- Near the end of an air cylinder's stroke, this sleeve on the piston plugs a rubber lip in the end cap, so that the air left behind it brakes the piston over about 18 mm.
- Datum: the piston's face, z = 0, toward the cap. The piston has a recess for it, 16 mm across and 4 mm deep.
- Through its middle runs a steel shaft of 11.95 mm. It steps down to 10.5 mm over the last 1.6 mm above the recess floor, and that step is all there is to hold the part. A bevel takes the step's edge down to as little as 11.3 mm.
- Lip: 15.3 mm bore when free, its edge at z = 2.3 when the piston has stopped. Other parts of the cap leave 17.4 mm as far as z = 7, narrowing to 16.8 mm at z = 25.
- The cap is free to z = 25.
- Trapped air reaches 25 bar outside the part and must not escape through its middle.
- Up to 1 m/s into the lip, unlubricated air, -20 to +80 °C.
- 40,000 a year.

It rubs in a lip at every stroke with dry air, so it is moulded in acetal, which slides well and keeps its size.

It stands 22 mm out of the piston. Less the 2.3 mm to the lip's edge and a 1.5 mm lead at the nose, 18 mm of braking is left. Draft of 0.55 degrees takes it from 15.9 mm at the foot to 15.4 mm at the nose, and even there it fills the 15.3 mm lip.

A collar inside the foot, 1.5 mm thick with a 10.6 mm bore, lies in the shaft's 1.6 mm step. It is held with 0.1 mm of play, so no clamp force makes it creep.

That looseness would leak, so the foot has a 14.4 mm pilot for a 14 x 1 mm O-ring. The recess leaves it 0.8 mm, a squeeze of 20%.

Behind the lead, the wall is 1.4 mm at its thinnest: 2.5 × 7.7 / 1.4 = 14 MPa under 25 bar.

The model, in CadQuery:

```python
"""Cushion boss."""

import math
import cadquery as cq

boss_d, boss_length, boss_foot, boss_draft, boss_play = 16, 22, 4, 0.55, 0.1
boss_bore, collar_bore, boss_collar = 12.15, 10.6, 1.5        # the collar is shut in between the piston and the step of the shaft
boss_pilot_d = 14.4
boss_pilot = 1.4


def slope(degrees):
    return math.tan(math.radians(degrees))


def half_section(points):
    """The half section of a round piece, from (diameter, z) corners; a third number rounds a corner."""
    corners = [(d / 2, z) for d, z, *_ in points]
    sketch = cq.Sketch().polygon(corners + corners[:1])
    for d, z, r in [point for point in points if len(point) == 3]:
        sketch = sketch.reset().vertices(cq.selectors.NearestToPointSelector((d / 2, z, 0))).fillet(r)
    return sketch.reset()


def boss_outline():
    """The foot stands in the piston, whose face is z = 0. An O-ring on its pilot keeps the cushion's air out of its bore."""
    narrow, foot = 2 * (boss_length + boss_foot - boss_collar) * slope(boss_draft), boss_d - boss_play
    return [(collar_bore, -boss_foot), (boss_pilot_d - 0.4, -boss_foot), (boss_pilot_d, 0.25 - boss_foot), (boss_pilot_d, boss_pilot - boss_foot, 0.4), (foot, boss_pilot - boss_foot),
            (foot - narrow, boss_length - 1.5), (foot - narrow - 1.4, boss_length), (boss_bore + narrow, boss_length), (boss_bore, boss_collar - boss_foot, 0.4), (collar_bore, boss_collar - boss_foot)]


result = (
    cq.Workplane("XZ")
    .placeSketch(half_section(boss_outline()))
    .revolve(360, (0, 0, 0), (0, 1, 0))
)
```
